- Twelve a year are needed of a hood for the elbow motor of a welding robot. It keeps spatter, dust and knocks off the motor.
- Datum: the motor's axis and the machined seat that it stands on; z points away from the seat.
- Motor: 100 mm square, 175 mm high. It is already screwed down when the hood goes on.
- Seat: a flat disc 173 mm across, with two M5 threads, 10 mm deep, at y ±76.
- Connector: on the motor's −x side at z 85. Its plug is 28 mm across, reaches x −82 and has a screw ring turned by hand. It is fitted after the hood.
- Load: knocks from a hose pack. The elbow swings quickly, so the hood should be light.

The hood must slip over a mounted motor and still let the plug be fitted, so it is a one-piece cap, open at the seat, with a window on the −x side.

Printing in PA12 powder suits twelve a year and needs no draft. Walls and roof are 3 mm. The room inside is 126 × 122 mm, which leaves 13 and 11 mm beside the motor, and 192 mm high, 17 mm above it. The roof's edge has a 12 mm chamfer, and the inside slopes with it, so the wall stays nearly even.

The window is 96 × 64 mm, from z 63 to 127. That leaves 34 mm on either side of the plug for fingers on its ring.

Two ears, 4 mm thick, carry the M5 screws. They reach y ±84 and stay on the seat.

Left open, the window would let in dust and spatter, as about 50 cm² stay free round the plug. So a patch of silicone-coated glass cloth, 116 × 84 mm, is stuck over it with neutral-curing silicone once the plug is on. The patch laps 10 mm onto the wall all round and bends with its corners. It has a 28 mm hole at z 85 for the plug, and a slit from there to the edge nearest the seat. Whoever takes the plug off peels the patch away and sticks on a new one afterwards.

The patch also closes the only opening for air, so the motor's temperature has to be tested with the patch in place.

The part in build123d (millimetres):

```python
"""Motor hood."""

from build123d import *

EX = Vector(1, 0, 0)
EZ = Vector(0, 0, 1)
HERE, CENTRE, CUT = Location(), [(0, 0)], Mode.SUBTRACT


def at(x, y, z, up=EZ, along=None):
    """A place whose z points along up; on an upright face its y points to the sky."""
    return Location(Plane((x, y, z), x_dir=along or (EX if abs(up.Z) > 0.99 else EZ.cross(up)), z_dir=up))


CLEAR = {3: 3.4, 4: 4.5, 5: 5.5, 6: 6.6, 8: 9, 10: 11, 12: 13.5, 16: 17.5, 20: 22}
HOOD_SCREWS = [(0, -76), (0, 76)]


def oblong(wide, high, radius=0, points=CENTRE):
    with BuildSketch() as sketch:
        with Locations(*points):
            RectangleRounded(wide, high, radius) if radius else Rectangle(wide, high)
    return sketch.sketch


def discs(d, points=CENTRE):
    with BuildSketch() as sketch:
        with Locations(*points):
            Circle(d / 2)
    return sketch.sketch


def prism(sketch, z0, z1, place=HERE, mode=Mode.ADD):
    extrude(place * Pos(0, 0, z0) * sketch, z1 - z0, mode=mode)


def lofted(levels, place=HERE, mode=Mode.ADD):
    loft([(place * Pos(0, 0, z) * sketch).face() for z, sketch in levels], ruled=True, mode=mode)


with BuildPart() as part:
    prism(oblong(132, 128, 22), 0, 195)
    chamfer(part.edges().group_by(Axis.Z)[-1], 12)
    prism(oblong(24, 168, 8), 0, 4)
    lofted([(0, oblong(126, 122, 19)), (182, oblong(126, 122, 19)), (192, oblong(106, 102, 9))], mode=CUT)
    prism(oblong(96, 64, 24, [(0, 95)]), 40, 70, at(0, 0, 0, -EX), CUT)  # window to the motor's plug; a cloth patch closes it once the plug is on
    prism(discs(CLEAR[5], HOOD_SCREWS), 0, 4, mode=CUT)

result = part.part
```
